On a tracked chassis the hub drive is bolted to a steel ear, 20 mm thick and 128 mm deep, that reaches astern from the inner wall of a channel-shaped track frame. Two of these parts, one above the other, stiffen each ear against the track, which pulls up to 25 kN forward at 77.5 mm outboard of the ear's outer face. The datum is where that face meets the plane of the frame's end, with x outboard and y astern. The frame's 5 mm walls have their inner faces at x 5 and 150. A roller's tread ends at y -53. At this part's height the hub drive's flange begins at y 56, and the sprocket's teeth turn beyond x 68, from y 12 on. An upright end wall meets the part across the channel. It is open to mud, and 240 are needed a year.

The pull acts 87.5 mm from the ear's middle, a moment of 2.2 kN m. The bare ear would see about 250 MPa, and its free 50 mm would toe the sprocket by a third of a degree. A flat plate lying in the plane of that moment is the stiffest answer, so I laser-cut it from 8 mm S355.

It spans the whole channel for 46 mm of its length, which turns the moment into a pair of forces of about 15 kN in walls 150 mm apart. A notch lets it pass the inner wall's end and lie against the ear.

From there it runs 50 mm astern, 6 mm short of the flange, and tapers at 45 degrees from 58 mm to 8, clear of the teeth. The inner corner, where stress would gather, has a radius of 20 mm.

The model, in FreeCAD:

```python
"""Ear gusset. Flat on XY, x running outward from the ear's face: it spans the channel, and reaches out along the ear.

y runs astern from the chassis's middle, so the datum at the frame's end lies at y = 548."""

import FreeCAD as App
import Part
from FreeCAD import Vector

PLATE = 5
FRAME_W = 155
FRAME_IN = FRAME_W - 2 * PLATE
FRAME_END_Y = 548
GUSSET_T = 8
GUSSET_ROOT = 58
GUSSET_TIP = 8
FACE_Y = 502


tip_y = FRAME_END_Y + GUSSET_ROOT - GUSSET_TIP
corners = [(PLATE, FACE_Y), (PLATE + FRAME_IN, FACE_Y), (PLATE + FRAME_IN, FRAME_END_Y), (GUSSET_ROOT, FRAME_END_Y), (GUSSET_TIP, tip_y), (0, tip_y),
           (0, FRAME_END_Y), (PLATE, FRAME_END_Y)]
outline = Part.makePolygon([Vector(x, y, 0) for x, y in corners + corners[:1]])
gusset = Part.Face(outline).extrude(Vector(0, 0, GUSSET_T))

root = Vector(GUSSET_ROOT, FRAME_END_Y, GUSSET_T / 2)
gusset = gusset.makeFillet(20, [e for e in gusset.Edges if e.CenterOfMass.distanceToPoint(root) < 0.01])

result = gusset
Part.show(result)
```
